Under an orbiting platform, this bracket holds two small rollers in a groove beneath a fixed ring. Take the platform's underside as datum, and the radial line through the first roller. That roller, a 5 × 13 × 4 mm bearing, turns on the radial line, 22.6 mm down and centred at radius 114 mm; it is pressed down with up to 135 N. The second, 3 × 8 × 4 mm, stands upright at radius 114 mm, 12.5 mm to one side (clockwise, seen from above), with its lower face 20.3 mm down, and takes 190 N sideways to hold a gear mesh. The ring's underside is 19.5 mm down and reaches radius 120; teeth below it reach 109.5. A removable plate lies flush in the platform out to radius 127. On the other side of the line a drive leaves 7 mm, and outward there is room to radius 145. Nothing may hang lower than 31 mm. Fifty a year, outdoors.

The upright roller must keep its place to the platform, since it holds a gear mesh. One block of 6061 carries both pins, and its seat, dowel holes and upright pin hole are milled in one set-up.

The body stands outside the ring, with its face at radius 121.5, and takes the first roller's 5 mm pin 6.5 mm deep. A toe 8 mm wide reaches under the ring to radius 110, just clear of the teeth, and holds the upright 3 mm pin. The body lies mostly on the toe's side and extends only 4.5 mm toward the drive. Its seat starts at radius 127.5, with a 2 mm relief inside that, so it never bears on the removable plate. One M4 × 30 in a deep counterbore clamps it: 135 N prying about the back edge loads the screw with some 520 N. Two dowels, 16 mm apart, stop it turning.

The part in build123d (millimetres):

```python
"""Near bracket."""

import math
from collections import namedtuple
from build123d import *

UP, DOWN = (0, 0, 1), (0, 0, -1)
OUTWARD = (1, 0, 0)
Holes = namedtuple("Holes", "kind d depth way spots through sink", defaults=(False, 0))
PITCH = {2.5: 0.45, 3: 0.5, 4: 0.7, 5: 0.8, 10: 1.5, 12: 1.75}  # ISO metric coarse
CLEARANCE = {2.5: 2.9, 3: 3.4, 4: 4.5}
COUNTERBORE = {2.5: 5.3, 3: 6.4, 4: 7.5}  # for ISO 4762 heads, with less play than DIN 974 gives
COUNTERSINK = 2.24  # ISO 10642 head, times the thread
CORE_EXTRA = 2  # pitches of core hole beyond a blind thread
PILOT_UNDER, PILOT_EXTRA = 0.2, 0.6  # the drilled hole before a reamer: so much smaller and deeper
GUIDE_SINK = 1
DOWEL_PRESS = 0.02
CORNER_R = 5.5
ROLLER, FOLLOWER = (5, 13, 4), (3, 8, 4)  # 695 and 693, which run on their outer rings
SHIM_RING_T = 0.5
RING_Z = 65
RING_H = 18.5
WEB_H = 8.5
NECK_T = 6
BEAD_Z = RING_Z + RING_H + WEB_H + NECK_T / 2
GUIDE_R, GUIDE_DEPTH = 114, 3.5  # the groove under the ring: its middle radius and its depth
ARM_T = 21
PLATFORM_Z = BEAD_Z - ARM_T / 2
BRACKET_FACE = 121.5
BRACKET_SEAT = 127.5
BRACKET_BACK = 143
BRACKET_Y = (-4.5, 16.5)
BRACKET_H = 29.5
BRACKET_RELIEF = 2
BRACKET_TOE_X, BRACKET_TOE_Y, BRACKET_TOE_Z, GUIDE_Y = 110, 8.5, RING_Z - 1.3 - PLATFORM_Z, 12.5
BRACKET_SCREW_AT, BRACKET_DOWEL_SPOTS = (135.5, 6), [(131, -1), (139.5, 13)]
HOLD_PLAY, HOLD_PIN_L, HOLD_X, GUIDE_PIN_L = 0.1, 16, GUIDE_R - ROLLER[2] / 2, 10
HOLD_Z = RING_Z + GUIDE_DEPTH - HOLD_PLAY - ROLLER[1] / 2 - PLATFORM_Z


def bracket_holes(side):
    """The origin is on the orbit axis, in the platform's underside, with z up and +x running out through the first roller; side is -1 here, with the toe toward -y, and 1 would give the mirror image."""
    (x, y), pin_seat = BRACKET_SCREW_AT, GUIDE_PIN_L - FOLLOWER[2] - SHIM_RING_T
    return {"screw": Holes("counterbored", 4, BRACKET_H, UP, [(x, side * y, -BRACKET_H)], True, 9.5),
            "dowels": Holes("reamed", 3 - DOWEL_PRESS, 4.5, DOWN, [(x, side * y, 0) for x, y in BRACKET_DOWEL_SPOTS]),
            "guide": Holes("reamed", FOLLOWER[0] - DOWEL_PRESS, pin_seat, DOWN, [(math.sqrt(GUIDE_R ** 2 - GUIDE_Y ** 2), side * GUIDE_Y, BRACKET_TOE_Z)]),
            "hold": Holes("reamed", ROLLER[0] - DOWEL_PRESS, HOLD_X + HOLD_PIN_L - BRACKET_FACE, OUTWARD, [(BRACKET_FACE, 0, HOLD_Z)])}


def facing(spot, way):
    """A place at the spot whose -z runs along way."""
    return Plane(origin=spot, z_dir=-Vector(way)).location


def lead_in(d):
    return 0.3 if d > 2.5 else 0.2


def drill(*sets):
    """Cuts sets of holes into the piece that is being built."""
    for holes in sets:
        r, depth = holes.d / 2, holes.depth
        with Locations(*[facing(spot, holes.way) for spot in holes.spots]):
            if holes.kind == "countersunk":
                CounterSinkHole(CLEARANCE[holes.d] / 2, COUNTERSINK * r, depth, 90)
            elif holes.kind == "counterbored":
                CounterBoreHole(CLEARANCE[holes.d] / 2, COUNTERBORE[holes.d] / 2, holes.sink, depth)
            elif holes.kind == "guide":
                CounterSinkHole(r, r + GUIDE_SINK, depth, 90)
            else:
                Hole(r, depth)
            if holes.kind in ("reamed", "bored"):
                lead = lead_in(holes.d)
                Cone(r - lead, r + lead, 2 * lead, align=(Align.CENTER, Align.CENTER, Align.MAX), mode=Mode.SUBTRACT)
            if holes.kind == "tapped" and not holes.through:
                Hole(r - PITCH[holes.d] / 2, depth + CORE_EXTRA * PITCH[holes.d])
            if holes.kind == "reamed" and not holes.through:
                Hole(r - PILOT_UNDER / 2, depth + PILOT_EXTRA)


def blocks(boxes):
    with BuildSketch() as plan:
        for x0, x1, y0, y1 in boxes:
            with Locations((x0, y0)):
                Rectangle(x1 - x0, y1 - y0, align=Align.MIN)
    return plan.sketch


def lifted(sketch, z):
    return Pos(0, 0, z) * sketch


side = -1

first, last = sorted(side * y for y in BRACKET_Y)
with BuildPart() as bracket:
    with BuildSketch(Plane.XY.offset(-BRACKET_H)) as foot:
        add(blocks([(BRACKET_FACE, BRACKET_BACK, first, last), (BRACKET_TOE_X, BRACKET_BACK, *sorted((side * BRACKET_TOE_Y, side * BRACKET_Y[1])))]))
        fillet(foot.vertices().sort_by_distance((BRACKET_FACE, side * BRACKET_TOE_Y, 0))[0], CORNER_R)
    extrude(amount=BRACKET_H + BRACKET_TOE_Z, dir=UP)
    extrude(lifted(blocks([(BRACKET_FACE, BRACKET_BACK, first, last)]), -BRACKET_H), amount=BRACKET_H - BRACKET_RELIEF, dir=UP)
    extrude(blocks([(BRACKET_SEAT, BRACKET_BACK, first, last)]), amount=BRACKET_RELIEF, dir=DOWN)
    drill(*bracket_holes(side).values())

result = bracket.part
```
